An M6 cap screw in the end of a mower's wheel axle must hold the wheel hub against the axle's collar, and this piece spreads the screw's pull onto the hub. Taking the hub's clamping face as datum, the axle ends 0.5 mm below it. The hub's bore is 18 mm wide at that face, its 5 mm wide keyway runs out through the face to 10.8 mm from the axis, and a recess of 22.5 mm diameter and 9.5 mm depth surrounds the screw, closed by a flat cap. The screw's head is 10 mm wide and 6 mm high. It is tightened to 2 kN. Moisture may get past the cap. Yearly need: 1,600.

A standard M6 washer would fall into the 18 mm bore, so the piece must be wide and stiff. It is 22 mm across, which leaves 0.25 mm all round in the recess and a 2 mm wide ring of contact on the hub, broken only by the keyway.

Thickness is limited from above: 9.5 mm of recess less the 6 mm head leaves 3.5 mm. At 3 mm the head stays 0.5 mm under the cap. Bent across its diameter by 2 kN, the weakest section, in line with the keyway's gap, sees about 4,250 N mm on 23 mm³, or 185 MPa. 304 stainless yields at about 205, so the stated tension is allowed but full M6 tension is not.

The disc and its 6.6 mm hole are laser-cut in one pass from 3 mm sheet, with no further work. Stainless needs no coating where water may stand.

The model, in build123d:

```python
"""Axle washer."""

import math
from functools import cache
from build123d import *

def outline(points):
    """A flat face through corners (u, v) or (u, v, radius)."""
    face = Face(Wire.make_polygon([p[:2] for p in points]))
    for u, v, *radius in points:
        if radius and radius[0]:
            face = face.fillet_2d(radius[0], [min(face.vertices(), key=lambda c: math.hypot(c.X - u, c.Y - v))])
    return face if face.normal_at().Z > 0 else -face


def spun(points):
    """A half section (radius, z), turned about z."""
    return Solid.revolve(Plane.XZ * outline(points), 360, Axis.Z)


def sleeve(outer, inner, z0, z1):
    return spun([(inner / 2, z0), (outer / 2, z0), (outer / 2, z1), (inner / 2, z1)])


CLEAR = {3: 3.4, 4: 4.5, 5: 5.5, 6: 6.6, 8: 9}
AXLE_WASHER = (22, 3)


@cache
def make_axle_washer():
    outside, t = AXLE_WASHER
    with BuildPart() as part:
        add(sleeve(outside, CLEAR[6], 0, t))
    return part.part


result = make_axle_washer()
```
